This is the upper of two plates that join the four arms of a radio-relay quadcopter. Datum: aircraft centre, nose toward -y, millimetres.

Four arms, 20 wide, lie under it at 40° to the x axis. Each has two M4 studs standing up, at (±35, ±56) and (±58.0, ±75.3). The plate is lowered over all eight at once. On top stands the payload's pedestal, with M3 screws at (±14.5, -41) and (±14.5, -7). Underneath, the camera bracket takes M3 at (±15, -96) and the tail bracket M3 at (±14, 110).

Each rotor pulls up with 20 N, 200 outboard of the middle of its stud pair. The payload presses down with 30 N. Warm electronics sit below. Outdoor use; 200 a year.

The plate has to hold four arm roots rigidly and weigh little. One rotor's 20 N at 200 mm puts a couple of 20 x 200 / 30 = 133 N on its pair of studs, shared with the lower plate, so stiffness matters more than strength. I use 2.5 mm aluminium 6061-T6, routed from sheet, tumbled and anodised black. Routing needs no die for 200 plates.

The outline is an X on a 40 mm wide spine. Each lobe follows its arm, 11 mm to either side and 11 mm past the outer stud. Between the lobes the plate narrows to 46 mm, where no arm needs it.

The stud holes are 4.5 mm, because eight bolts must enter together; the M3 holes are 3.2 mm. Ten 9 mm vents let heat out from below. There are also twelve 2.5 mm slots and a notch 20 mm wide in the nose.

The part in build123d (millimetres):

```python
"""Top plate."""

import math
from build123d import *

ARM_ANGLE = 40
ROOT_X = 35
ROOT_Y = 56
BOLT_PITCH = 30
M3_HOLE = 3.2
STUD_HOLE = 4.5  # the top plate goes over eight standing bolts at once
PLATE_T, WAIST, SPINE_W, NOSE_Y, TAIL_Y, NOTCH_Y = 2.5, 23, 20, -100.5, 117, -86
LOBE_W, LOBE_END, LOBE_R, PLATE_R = 11, 41, 6, 3
VENT_D, SLOT_W = 9, 2.5
TOP_VENTS = [(0, y) for y in (-78, -65, 57, 70, 83, 96)] + [(x, y) for x in (-6, 6) for y in (-55, 45)]
TOP_SLOTS = [(s * x, y, length, 90) for s in (-1, 1) for x, y, length in ((19, 0, 50), (13.5, 85, 36))]
TOP_SLOTS += [(sx * x, sy * y, 6, sx * sy * (90 + ARM_ANGLE)) for sx in (-1, 1) for sy in (-1, 1) for x, y in ((19, 58), (28, 45))]
NOSE_HOLES, TAIL_HOLES = [(-15, -96), (15, -96)], [(-14, 110), (14, 110)]
PED_HOLES = [(x, y) for x in (-14.5, 14.5) for y in (-41, -7)]
CUT = Mode.SUBTRACT


def on_arm(along, across):
    """Plan position on the rear arm of the +x side."""
    c, s = math.cos(math.radians(ARM_ANGLE)), math.sin(math.radians(ARM_ANGLE))
    return ROOT_X + along * c - across * s, ROOT_Y + along * s + across * c


SIDES = [(-1, -1), (1, -1), (1, 1), (-1, 1)]
ARM_HOLES = [(sx * x, sy * y) for sx, sy in SIDES for x, y in (on_arm(0, 0), on_arm(BOLT_PITCH, 0))]


def plate_outline(notch):
    """Sketch: the X-shaped centre plate, with or without the notch in its nose."""
    tips = [on_arm(LOBE_END, LOBE_W), on_arm(LOBE_END, -LOBE_W)]
    rear = [(SPINE_W, 72), on_arm(0, LOBE_W), *tips, on_arm(-6, -LOBE_W), (WAIST, 15)]
    half = [(SPINE_W, TAIL_Y), *rear, *[(x, -y) for x, y in rear[::-1]], (SPINE_W, NOSE_Y)]
    half += [(SPINE_W / 2, NOSE_Y), (SPINE_W / 2, NOTCH_Y)] if notch else []
    with BuildSketch() as sketch:
        Polygon(*(half[::-1] + [(-x, y) for x, y in half]), align=None)
        corners = sketch.vertices()
        fillet([v for v in corners if abs(v.X) <= 2 * WAIST], PLATE_R)
        fillet([v for v in sketch.vertices() if abs(v.X) > 2 * WAIST], LOBE_R)
    return sketch.sketch


with BuildPart() as plate:
    extrude(plate_outline(notch=True), PLATE_T)
    for d, places in ((STUD_HOLE, ARM_HOLES), (M3_HOLE, NOSE_HOLES + TAIL_HOLES + PED_HOLES), (VENT_D, TOP_VENTS)):
        with Locations(*places):
            Hole(d / 2)
    with BuildSketch():
        for x, y, length, angle in TOP_SLOTS:
            with Locations((x, y)):
                SlotOverall(length, SLOT_W, rotation=angle)
    extrude(amount=PLATE_T, mode=CUT)

result = plate.part
```
